Lower front cover of an indoor robot, 120 a year. Heights from the floor, depths from the front face, x from the middle; mm.
- It meets side covers 238 back and must continue their section: 1,002 wide at height 28 before the lowest 11 is bevelled to turn under 5°, corners R80, faces leaning in 5°, a 12 mm shoulder at 45°, ledge at 180, then a wall set back 72, up to a ceiling at 218.
- Two M5 shoulder screws, shoulder 7, at x ±240, height 196, go into steel tabs behind the set-back wall.
- Four snap studs, bonded behind it, hold the foot at x ±240 and ±400, height 55.
- A camera behind it, at height 116, needs a view 240 x 85.
- A scanner hood, 64 across, hangs 65 in from the front and right faces, down to 183. The cover must pull off forwards past it.
- Lamp wires pass at x ±272, height 52.
- Temperature may vary by 20 K from fitting.

A metre-wide shell at 120 a year suits vacuum forming: ABS over one cheap tool, then routed and painted. The 3 mm wall needs a sheet of about 6 mm: with 100 mm free round a tool 1,002 x 238 and 190 high, 0.53 m² of sheet stretches to 1.0 m². The section helps, because the 5° lean and the 3° slope of the set-back wall both let the tool go. The hem turns under, which would lock it on the tool, so its 11 mm bevel is routed afterwards.

Against steel, ABS grows about 0.65 mm over the 480 mm between the screws at 20 K. The 8 mm holes round 7 mm shoulders allow 1 mm.

A 242 x 88 mm window serves the camera, and 5.5 mm holes pass the lamp wires. The ledge is opened 64 mm wide under the scanner, and the set-back wall is cut away round that corner, so the skirt slides forwards past the hood. The top edge stays 0.5 mm below the ceiling.

The model, in build123d:

```python
"""Front skirt. z = 0 is the floor and x = 0 the middle; y runs to the rear from the robot's middle, so the front face, from which the brief takes depths, is at y = -678."""

import functools
import math
from build123d import *

LENGTH = 1356
WIDTH = 1002
CORNER = 80
WALL = 3
LEAN = 5  # the outer faces lean in toward the top
EDGE = 6  # outside radius of the formed edges
SEAM_Y, SEAM = 440, 1.5  # between end and side covers
SKIRT_Z = 28
HEM_H = 11  # the hem leans under as the skirt leans in; its bevel is routed, not tucked
LEDGE_Z, SHOULDER = 180, 12
WAIST_Z = 218  # ceiling of the slot
WAIST_IN, WAIST_R, WAIST_DRAFT = 72, 120, 3  # back wall of the slot
COVER_GAP = 0.5
END_SCREW_X = 240
SKIRT_SCREW_Z, SKIRT_HOLE = 196, 8  # the holes let the plastic grow
SCAN_CUT, SCAN_CUT_END, SCAN_CUT_Z = 12, -45, LEDGE_Z - WALL - 1  # the back wall is cut away behind each scanner, round the corner to that angle
HOOD_WAY = (64, 60)  # opening in the ledge under each scanner: its width, and how far it runs in from the hood's middle
LOW_WINDOW, LOW_WINDOW_Z, WINDOW_R = (242, 88), 116, 7
RECESS_W, RECESS_Z, RECESS_DRAFT, RECESS_FLARE = 400, 42, 1.5, 22  # not used here: only the similar cover at the robot's rear has this recess
STRIP_Z = 52
STRIP_HOLE_X = 272
STRIP_HOLE = 5.5
SCANNER_IN = 65
SIDES = (-1, 1)
CUT = Mode.SUBTRACT


def sin(degrees):
    return math.sin(math.radians(degrees))


def cos(degrees):
    return math.cos(math.radians(degrees))


def tan(degrees):
    return math.tan(math.radians(degrees))


def facing(origin, z_dir, x_dir):
    return Plane(origin, x_dir=x_dir, z_dir=z_dir).location


def on_skirt(x, z):
    """A place on the front skirt's outer face, with its z outward."""
    return facing((x, -LENGTH / 2 + (z - SKIRT_Z) * tan(LEAN), z), (0, -cos(LEAN), sin(LEAN)), (1, 0, 0))


def waist_inset(z):
    return WAIST_IN - (WAIST_Z - z) * tan(WAIST_DRAFT)


END_SCREWS = [facing((s * END_SCREW_X, -LENGTH / 2 + waist_inset(SKIRT_SCREW_Z), SKIRT_SCREW_Z), (0, -cos(WAIST_DRAFT), sin(WAIST_DRAFT)), (1, 0, 0)) for s in SIDES]
WAIST_CORNER = (WIDTH / 2 - WAIST_IN - WAIST_R, WAIST_IN + WAIST_R - LENGTH / 2)  # centre of the back wall's front right corner
SCANNER_AT = Location((WIDTH / 2 - SCANNER_IN, SCANNER_IN - LENGTH / 2, 0), (0, 0, 45))  # its y points inward
SKIRT_TOP = WAIST_Z - COVER_GAP
RUN_ON = 12  # the bodies run this far past the covers' trimmed edges


def outline(inset, radius=None):
    """The body's plan, so far inside its widest."""
    RectangleRounded(WIDTH - 2 * inset, LENGTH - 2 * inset, radius or CORNER - inset)


def level(part, z):
    return part.edges().filter_by(lambda e: abs(e.start_point().Z - z) < 1e-3 and abs(e.end_point().Z - z) < 1e-3)


@functools.cache
def skirt_body(depth, bevelled=False):
    """The lower tier with the back wall of the slot, solid, so deep inside its outer face."""
    base, ledge = SKIRT_Z + (HEM_H if bevelled else -RUN_ON), LEDGE_Z - depth
    knee = LEDGE_Z - SHOULDER - depth * (math.sqrt(2) - 1 / cos(LEAN)) / (1 - tan(LEAN))
    waist = waist_inset(ledge) + depth / cos(WAIST_DRAFT)
    with BuildPart() as body:
        with BuildSketch(Plane.XY.offset(base)):
            outline(depth / cos(LEAN) + (base - SKIRT_Z) * tan(LEAN))
        extrude(amount=knee - base, taper=LEAN)
        if bevelled:
            extrude(body.faces().sort_by(Axis.Z)[0], amount=HEM_H + 1, taper=LEAN)
        extrude(body.faces().sort_by(Axis.Z)[-1], amount=ledge - knee, taper=45)
        fillet(level(body, knee) + level(body, ledge), EDGE - depth)
        with BuildSketch(Plane.XY.offset(ledge)):
            outline(waist, WAIST_R + WAIST_IN - waist)
        extrude(amount=WAIST_Z + RUN_ON - ledge, taper=WAIST_DRAFT)
        fillet(body.faces().filter_by(Axis.Z).sort_by(Axis.Z)[1].inner_wires()[0].edges(), WALL + depth)
    return body.part


def recess(depth):
    """What the recess takes out of the rear skirt: it deepens downward, between flared sides and over a sloping sill."""
    top = LEDGE_Z - SHOULDER - EDGE
    face = Plane(facing((0, -LENGTH / 2 + (top - SKIRT_Z) * tan(LEAN), top), (0, -cos(RECESS_DRAFT), sin(RECESS_DRAFT)), (1, 0, 0))).offset(-depth)
    half, sill, out = RECESS_W / 2 + depth * tan(RECESS_FLARE / 2), RECESS_Z - top - depth * tan(15), 20
    with BuildPart() as pocket:
        for rise in (0, out):
            with BuildSketch(face.offset(rise)):
                x, y = half + rise / tan(RECESS_FLARE), sill - rise / tan(30)
                Polygon((-x, y), (x, y), (x, EDGE), (-x, EDGE), align=None)
        loft(ruled=True)
    return pocket.part


def keep_end(low, high):
    with Locations((0, -SEAM_Y - SEAM / 2, low)):
        Box(2 * WIDTH, LENGTH, high - low, align=(Align.CENTER, Align.MAX, Align.MIN), mode=Mode.INTERSECT)


def end_skirt(recessed):
    """The cut in its back wall lets it slide out past the scanner."""
    with BuildPart() as skirt:
        add(skirt_body(0, True) - recess(0) if recessed else skirt_body(0, True))
        add(skirt_body(WALL) - recess(WALL) if recessed else skirt_body(WALL), mode=CUT)
        keep_end(SKIRT_Z, SKIRT_TOP)
        with BuildSketch(Plane.XY.offset(WAIST_Z)):
            with Locations(SCANNER_AT * Pos(0, HOOD_WAY[1] / 2)):
                SlotCenterToCenter(HOOD_WAY[1], HOOD_WAY[0], rotation=90)
        extrude(amount=SCAN_CUT_Z - WAIST_Z, mode=CUT)
        with BuildSketch(Plane((*WAIST_CORNER, WAIST_Z))):
            SlotArc(Edge.make_circle(WAIST_R, start_angle=SCAN_CUT_END, end_angle=0), SCAN_CUT)
            with Locations((WAIST_R, 0)):
                Rectangle(SCAN_CUT, WAIST_R, align=(Align.CENTER, Align.MIN))
        extrude(amount=SCAN_CUT_Z - WAIST_Z, mode=CUT)
        with Locations(*END_SCREWS):
            Cylinder(SKIRT_HOLE / 2, 4 * WALL, mode=CUT)
        with Locations(*[on_skirt(s * STRIP_HOLE_X, STRIP_Z) for s in SIDES]):
            Cylinder(STRIP_HOLE / 2, 4 * WALL, mode=CUT)
    return skirt.part


with BuildPart() as skirt:
    add(end_skirt(False))
    with BuildSketch(on_skirt(0, LOW_WINDOW_Z)):
        RectangleRounded(*LOW_WINDOW, WINDOW_R)
    extrude(amount=3 * WALL, both=True, mode=CUT)

result = skirt.part
```
